- Holds a motor at the end of a drone's arm, and is where the machine lands.
- Datum: motor axis, z = 0 at the mounting plane, x outward. The ground is at z = −32.
- Motor cross: M3 holes at (±16, ±16), with nuts below. Screw heads 5.7 mm wide and 1.65 mm high stand out under it, 8 mm from the axis at 45° and 225°, and 9.5 mm at 135° and 315°.
- Arm tube: 16 × 14 mm, sloping 5° down outward. Its end is centred at x = −51.9, z = −13, with a 2 mm dowel hole in its +y side 13 mm before the end.
- To be housed: a potted speed controller of 27 × 13 × 5 mm, which needs cooling air, and three lead joints 3.2 mm thick and 10 mm long, side by side.
- Supply plugs of 5.2 × 10.2 mm must pass into the tube.
- Proof thrust: 24 N upward. Rain. Four a year.

Strength is easily had. At the tube's end the proof thrust makes 24 N × 52 mm = 1.2 N·m, under 2 MPa in the sleeve. Housing the electronics and landing set the shape instead.

It is one hollow hull with 2.2 mm walls (1.8 mm where the underside rises to the nose), printed in PA12 powder, which can be emptied out of the closed belly. The sleeve takes 35 mm of tube in a reamed 16.2 mm bore, with room for epoxy. Beyond it the hull swells down to a flat sole at z = −32, then rises to the pad.

The speed controller slides in through a 13.6 × 5.6 mm slot under the nose and rests on a cradle, where a bead of neutral-cure silicone holds it. Air entering at the lead slot leaves the same way.

The pad is 4 mm thick and 42 mm wide, with 2 mm recesses for the screw heads. The hull below is only 23 mm wide, so the nuts at ±16 mm stay in reach. Small holes drain pad and belly.

CAD program (CadQuery, mm):

```python
"""Motor mount. One hull: the sleeve on the tube swells to a shallow belly, on which the machine lands, and tapers up to the nose of the motor's pad."""

from math import cos, radians, sin, tan
import cadquery as cq

SIDES = (1, -1)
HUB_Z = 63  # the arm pivots above the floor; heights on the hub count from here
PIVOT_R, MOTOR_R = 77, 632
DROOP = 5  # the locked arms slope down
LEAD_IN = 0.5
M3_CLEAR = 3.4
TUBE_D = 16
TUBE_FROM = 25
TUBE_L = 480
TUBE_PLAY = 0.2
SOCKET_D, LEAD_BORE = 25, 13
DOWELS = (49, 492)
DOWEL_HOLE = 2.05
SLEEVE_FROM, SLEEVE_OUT = 470, 23
HULL_WALL, HULL_ROOM, CRADLE = 2.2, (510, 570), (1.5, 3)  # the hull is hollow beyond the tube, with a cradle across it
HULL = ((SLEEVE_FROM, SLEEVE_OUT, -11.5, 11.5, 2), (480, SLEEVE_OUT, -11.5, 11.5, 2), (490, SLEEVE_OUT, -11.5, 11.5, 2), (500, SLEEVE_OUT, -12, 11.5, 2.1), (510, SLEEVE_OUT, -13.5, 11.5, 2.4),
        (520, SLEEVE_OUT, -15.5, 11.5, 2.8), (530, SLEEVE_OUT, -17.5, 12, 3.2), (540, SLEEVE_OUT, -16.5, 13.5, 3.2), (550, SLEEVE_OUT, -11.5, 14.5, 3), (560, 22, -4.5, 15.5, 2.6),
        (570, 19, 2.5, 16, 2.3), (580, 13, 10, 17.5, 2), (587, 7, 16.5, 19, 2))
PAD_Z, PAD_T, PAD_W, PAD_X = 32, 4, 42, (-23, 32)
CROSS_XY = 16
MOTOR_HOLES = ((8, 45), (9.5, 135), (8, 225), (9.5, 315))  # the 16 x 19 mm motor cross
ESC, ESC_AT, ESC_Z, ESC_PLAY = (27, 13, 5), 514, -7, 0.6  # the speed controller lies in the hull
PHASE_X = -29
PHASE_SLOT = (11.5, 4.5)
BULLET_L = 10
BULLET_Z = -3.5


def toward(angle, length=1):
    return cos(radians(angle)) * length, sin(radians(angle)) * length


CROSS_SCREWS = [(s * CROSS_XY, t * CROSS_XY) for t in SIDES for s in SIDES]
MOTOR_SCREWS = [toward(a, r) for r, a in MOTOR_HOLES]
MOUNT_PIVOT = cq.Vector(PIVOT_R - MOTOR_R, 0, HUB_Z - PAD_Z)  # the arm's pivot, seen from the motor mount
WAY = cq.Vector(cos(radians(DROOP)), 0, -sin(radians(DROOP)))  # the way of the tube


def across_tube(length):
    """The plane square to an arm's tube at that length from its pivot: x runs sideways, y up."""
    return cq.Plane(origin=MOUNT_PIVOT + WAY * length, xDir=(0, 1, 0), normal=WAY)


def tube_socket():
    """What a socket loses to take the tube: bore, lead-in and the dowel's hole."""
    r = (TUBE_D + TUBE_PLAY) / 2
    seat = TUBE_FROM + TUBE_L
    bore = (
        cq.Workplane(cq.Plane(origin=MOUNT_PIVOT, xDir=WAY, normal=(0, -1, 0)))
        .polyline([
            (SLEEVE_FROM, 0),
            (SLEEVE_FROM, r + LEAD_IN),
            (SLEEVE_FROM + LEAD_IN, r),
            (seat, r),
            (seat + (r - LEAD_BORE / 2) / tan(radians(59)), LEAD_BORE / 2),  # the drill's point, on which the tube stops
            (ESC_AT + 1, LEAD_BORE / 2),  # the way of the leads
            (ESC_AT + 1, 0),
        ])
        .close()
        .revolve(360, (0, 0, 0), (1, 0, 0))
    )
    dowel = cq.Workplane("XZ", origin=MOUNT_PIVOT + WAY * DOWELS[1]).circle(DOWEL_HOLE / 2).extrude(-SOCKET_D)
    return bore.union(dowel)


def hull_section(length, width, under, top, full, wall=0):
    """One section of the motor mount, or of the room inside its wall: an ellipse above, and fuller below."""
    points = []
    for angle in range(0, 360, 15):
        (x, y), power = toward(angle + 90), full if 90 < angle < 270 else 2
        size = (abs(x) ** power + abs(y) ** power) ** (1 / power)
        points.append((x / size * (width / 2 - wall), (top + under) / 2 + y / size * ((top - under) / 2 - wall)))
    return cq.Workplane(across_tube(length)).spline(points, periodic=True, makeWire=True).val()


def loft_above(sections, z):
    """The loft through the sections, cut off flat at that height."""
    keep = cq.Workplane("XY", origin=(0, 0, z)).box(400, 100, 100, centered=(True, True, False))
    return cq.Workplane(obj=cq.Solid.makeLoft(sections)).intersect(keep)


hull = loft_above([hull_section(*row) for row in HULL], -PAD_Z)  # sole

cradle = (  # cradle of the speed controller
    cq.Workplane(across_tube(HULL_ROOM[0] - 1))
    .center(0, ESC_Z - CRADLE[0])
    .box(SLEEVE_OUT, sum(CRADLE), ESC_AT + ESC[0] - HULL_ROOM[0] + 1, centered=(True, False, False))
)
room = loft_above(
    [hull_section(*row, HULL_WALL) for row in HULL if HULL_ROOM[0] <= row[0] <= HULL_ROOM[1]],
    HULL_WALL - PAD_Z,
).cut(cradle)

pad = (
    cq.Workplane("XY")
    .center((PAD_X[0] + PAD_X[1]) / 2, 0)
    .rect(PAD_X[1] - PAD_X[0], PAD_W)
    .extrude(-PAD_T)
    .edges("|Z and >X").fillet(PAD_W / 2 - 3)
    .edges("|Z and <X").fillet(5)
)

# the speed controller slides in under the nose, where its cooling air and the rain leave
esc_way = (
    cq.Workplane(across_tube(ESC_AT))
    .center(0, ESC_Z + (ESC[2] + ESC_PLAY) / 2)
    .placeSketch(cq.Sketch().rect(ESC[1] + ESC_PLAY, ESC[2] + ESC_PLAY).vertices().fillet(0.8))
    .extrude(HULL[-1][0] - ESC_AT)
)
phase_slot = cq.Workplane("XY").center(PHASE_X, 0).slot2D(*PHASE_SLOT, 90).extrude(BULLET_Z - BULLET_L)
cross_holes = cq.Workplane("XY").pushPoints(CROSS_SCREWS).circle(M3_CLEAR / 2).extrude(-PAD_T)
motor_heads = cq.Workplane("XY").pushPoints(MOTOR_SCREWS).circle(3.1).extrude(-2)  # room for the heads of the motor's screws
# drains of the pad and of the belly
pad_drain = cq.Workplane("XY").circle(1.5).extrude(-2 * PAD_T)
belly_drain = cq.Workplane("XY", origin=(PHASE_X + 5, 0, -PAD_Z)).circle(2).extrude(2 * HULL_WALL)

result = (
    hull.cut(room)
    .union(pad)
    .cut(tube_socket())
    .cut(esc_way)
    .cut(phase_slot)
    .cut(cross_holes)
    .cut(motor_heads)
    .cut(pad_drain)
    .cut(belly_drain)
)
```
